A hand lever raises the rod of a grease pump. Its datum is the outer of two 5.72 mm pins, 19.05 mm apart, which belong to a bought chain link whose side plates stand 15.8 mm apart. The outer pin carries the rod's eye, 10 mm wide; the inner one carries a swing link 11 mm wide, with a 7 mm radius at its eye. The link has a back too, which stands 12.3 mm from its pin on the hand's side and ends 7 mm above the pin. Both come from below, and the lever turns about them from 73° above level to 33° below. The middle of the hand is 332 mm from the datum, on a rubber grip 120 mm long that is pushed on from the far end and must not come off. The rod pulls with 4.35 kN against 265 N at the hand, and the inner pin takes 4.6 kN. The pump is carried about outdoors, so mass counts. 2,000 levers are made a year.

Rod and link must turn inside the lever, so it is a channel open below. Bent from 2 mm S355, it is 15.5 mm wide, which fits between the chain plates and leaves 11.5 mm inside. Its back lies 13.5 mm above the pins, measured inside, and the top of the link's back clears it by 0.6 mm when the lever is fully down. It is far lighter than a solid bar.

The moment peaks at the inner pin: 265 N × 313 mm = 83 Nm. A height of 26 mm gives about 470 mm³ there, hole deducted, so 177 MPa. The pin bears on the two walls at 202 MPa.

The blank is laser cut. Walls this deep and close leave no room for a usual brake punch, so a plain U tool forms them, with a 3 mm inner radius. The pin holes are reamed through both walls afterwards. A second pair starts 30 mm along.

From 272 mm outwards the walls are 4 mm shorter, to enter the grip. Two 1 mm barbs on each wall slope towards the tip, so that rubber slides on but not off. Paint finishes it.

The model, in CadQuery:

```python
"""Lever. Along x from the rod's pin."""

import cadquery as cq

PITCH = 19.05
PIN_HOLE = 5.8
SPARE_HOLES = 30
STRIP_T = 2
LEVER_W, LEVER_R, LEVER_UP, LEVER_DOWN, LEVER_NOSE, LEVER_L = 15.5, 3, 15.5, 10.5, 9.5, 365
LEVER_CORNER, TANG_CUT, BARBS, BARB_L, BARB_H = 4, 4, (290, 320), 8, 1
GRIP_X = 272
TANG = [(GRIP_X - TANG_CUT, 0), (GRIP_X, TANG_CUT), *[p for x in BARBS for p in ((x, TANG_CUT), (x, TANG_CUT - BARB_H), (x + BARB_L, TANG_CUT))]]


def channel(width, low, high, radius):
    """Section of a strip bent to a U that is open at low."""
    side, back = width / 2 - STRIP_T, high - STRIP_T
    outer = radius + STRIP_T
    return (
        cq.Workplane("YZ", origin=(-LEVER_NOSE, 0, 0))
        .moveTo(-width / 2, low)
        .lineTo(-width / 2, high - outer)
        .tangentArcPoint((outer, outer))
        .lineTo(width / 2 - outer, high)
        .tangentArcPoint((outer, -outer))
        .lineTo(width / 2, low)
        .lineTo(side, low)
        .lineTo(side, back - radius)
        .tangentArcPoint((-radius, radius))
        .lineTo(-side + radius, back)
        .tangentArcPoint((-radius, -radius))
        .lineTo(-side, low)
        .close()
    )


def lever_side(top):
    """The lever's side wall up to top; it is lower and barbed inside the grip"""
    edge = [(x, z - LEVER_DOWN) for x, z in ((-LEVER_NOSE, 0), *TANG, (LEVER_L, TANG_CUT))]
    return (
        cq.Workplane("XZ", origin=(0, LEVER_W, 0))
        .polyline([*edge, (LEVER_L, top), (-LEVER_NOSE, top)])
        .close()
        .pushPoints([(0, 0), (PITCH, 0), (SPARE_HOLES, 0), (SPARE_HOLES + PITCH, 0)])
        .circle(PIN_HOLE / 2)
        .extrude(2 * LEVER_W)
        .edges("|Y")
        .edges("<X or >X")
        .filter(lambda e: e.Center().z < 0)
        .fillet(LEVER_CORNER)
    )


lever = (
    channel(LEVER_W, -LEVER_DOWN, LEVER_UP, LEVER_R)
    .extrude(LEVER_NOSE + LEVER_L)
    .intersect(lever_side(LEVER_UP + STRIP_T))
)

result = lever
```
